- Joins a stay link to the inside of a hinged steel cover; the link stops the cover when it is open.
- Datum: the axis of the link's pin, 4 mm in diameter, parallel to the cover and 13.8 mm from its inner face.
- The link is 2 mm thick and 12 mm wide. It swings on the outer side of the lug, 0.3 mm away, so that side must stay free. The inner side is open.
- The cover is 1.2 mm DC01, powder coated after everything on it has been joined.
- Load: 66 N along the link, when someone pushes the open cover. Most of it pulls the lug off the cover.
- Indoors, inside a closed box.
- Quantity: 3,000 a year.

A pin parallel to the cover needs an upright wall, and the pull needs a broad foot. A folded angle gives both: a 20 mm leg with the pin's hole, and a 16 mm foot turned inward, away from the link. Both are 60 mm long, which spreads the pull over the thin cover.

DC01 of 1.5 mm spot welds well to the cover and takes the same powder coat. Even with the whole 66 N acting at the foot's far edge, the bending stress is 66 x 16 / (60 x 1.5² / 6) = 47 MPa, far below yield.

The hole is 4.3 mm for the 4 mm pin and leaves 4 mm of metal to the leg's edge. The outline is laser cut and folded once on the brake, so no special tool is needed.

CAD program (CadQuery, mm):

```python
"""Stay lug.

z = 0 is the cover's inner face, and the link swings on the -x side.
The pin's axis, the brief's datum, runs along x at y = 0, z = -13.8.
DEPTH and STAY_Z are heights above the back of the shut box.
"""

import cadquery as cq

DEPTH = 105
SHEET = 1.2
ANGLE_T = 1.5
COVER_INSIDE = DEPTH - SHEET
STAY_Z = 90
CLEVIS_D = 4


def angle(foot, leg, length):
    """Bent sheet angle; the inside radius is the sheet thickness."""
    t = ANGLE_T
    return (
        cq.Workplane("XZ")
        .moveTo(0, -leg)
        .lineTo(0, -2 * t)
        .tangentArcPoint((2 * t, 0), relative=False)
        .lineTo(foot, 0)
        .lineTo(foot, -t)
        .lineTo(2 * t, -t)
        .tangentArcPoint((t, -2 * t), relative=False)
        .lineTo(t, -leg)
        .close()
        .extrude(length / 2, both=True)
    )


clevis_hole = (
    cq.Workplane("YZ")
    .center(0, STAY_Z - COVER_INSIDE)
    .circle((CLEVIS_D + 0.3) / 2)
    .extrude(ANGLE_T)
)

result = angle(16, 20, 60).cut(clevis_hole)
```
